Customers lead their own hoses past a robot's wrist, and this part keeps the bundle from swinging into it.

A steel rail, 12 wide and 3 thick, runs down beside the forearm. Datum: the M3 thread in that rail, on its rear face; distances down are along the rail, mm.
- The rail ends 19 below the thread. The bundle must be held much lower, centred 94 below and 26 in front of the rear face.
- The bundle is up to 28 thick and runs roughly parallel to the rail.
- A brace, 3 thick, meets this part from behind, 74 below the thread, and is held by one M3 × 6 screw. There is no room for a nut.
- A tug on the hoses: 10 N in any direction.
- Hoses must not be cut or clamped. 600 a year.

Ring and leg come from one piece of 3 mm S355, laser cut, rounded in its opening, bent once by about 88° and blackened. One piece avoids a weld where the ring meets the leg.

The leg is 12 mm wide, like the rail, and lies against its rear face. A 3.4 mm hole takes the screw into the rail. At 74 mm down, the leg has an M3 thread of its own for the brace: 3 mm of steel gives six turns, so no nut is needed. The bend follows 93 mm below the rail's thread, and the ring's centre stands 29 mm out from the leg's rear face.

The opening is 32 mm, which leaves a 28 mm bundle free to slide, and the ring is 6 mm wide. The laser leaves sharp edges, and they would cut into hoses that rub on them. Both edges of the opening are therefore rounded to a radius of 1 mm, with a rounding cutter and before the part is bent. Of the 3 mm thickness, 1 mm stays straight between them. A 10 N pull bends the leg most at the tapped hole, from which the ring's centre lies 20 mm down and 29 mm out. In the worst direction the lever is 35 mm, and the pull bends the leg with 10 × 35 = 350 N mm. That gives 350 / 13.5 = 26 MPa, so the thread sets the thickness and not the load.

The model, in CadQuery:

```python
"""Guide ring.

Drawn where it sits on the forearm: x runs forward, z up, and y = 0 is the middle of the rail's width.
The brief's datum, the thread on the rail's rear face, is at (247.7, 0, 12.1). From there the rail runs down, leaning 10 degrees forward.
On the rail and the leg, a strip's underside is the rear face.
"""

import math
import cadquery as cq

CLEAR = {3: 3.4, 4: 4.5, 6: 6.6}

GUIDE_W = 12
GUIDE_T = 3
RAIL_PATH = [(100, 41), (118, 41), (135, 35), (196, 50.5), (241, 50.5), (251, -7)]
GUIDE_RING_AT, GUIDE_RING_OD, GUIDE_RING_ID, GUIDE_RING_RISE = 29, 44, 32, 8
GUIDE_RING_EDGE = 1  # radius on both edges of the opening, where the hoses rub; cut before the part is bent
LEG_SPAN = (27, 132)
LEG_SCREWS = (39, 113)


def polar(r, angle):
    return r * math.cos(math.radians(angle)), r * math.sin(math.radians(angle))


# The leg's underside, one thickness behind the rail; local x is the distance down the rail
(x0, z0), (x1, z1) = RAIL_PATH[4:6]
rail = cq.Plane(origin=(x0, 0, z0), xDir=(x1 - x0, 0, z1 - z0), normal=(z0 - z1, 0, x1 - x0))
leg = cq.Workplane(rail).workplane(offset=-GUIDE_T)
top, bend = (leg.plane.toWorldCoords((d, 0)) for d in LEG_SPAN)
front = leg.plane.zDir

# The short foot that carries the ring
c, s = polar(1, GUIDE_RING_RISE)
out, up = cq.Vector(c, 0, s), cq.Vector(-s, 0, c)
end = bend + out * 10
inner = bend + (front + up) * (GUIDE_T / (1 + front.dot(up)))

# Sheet with an inner bend radius of one thickness
profile = [top, bend, end, end + up * GUIDE_T, inner, top + front * GUIDE_T]
strip = (
    cq.Workplane("XZ")
    .polyline([(p.x, p.z) for p in profile])
    .close()
    .extrude(GUIDE_W / 2, both=True)
    .edges(cq.selectors.NearestToPointSelector(bend.toTuple()))
    .fillet(2 * GUIDE_T)
    .edges(cq.selectors.NearestToPointSelector(inner.toTuple()))
    .fillet(GUIDE_T)
)

# Clearance hole above, M3 thread below
for distance, d in zip(LEG_SCREWS, (CLEAR[3], 3)):
    strip = strip.cut(leg.moveTo(distance, 0).circle(d / 2).extrude(GUIDE_T, combine=False))

ring = (
    cq.Workplane(cq.Plane(origin=bend + out * GUIDE_RING_AT, xDir=out, normal=up))
    .circle(GUIDE_RING_OD / 2)
    .circle(GUIDE_RING_ID / 2)
    .extrude(GUIDE_T)
    .edges(cq.selectors.RadiusNthSelector(0))
    .fillet(GUIDE_RING_EDGE)
)

result = strip.union(ring)
```
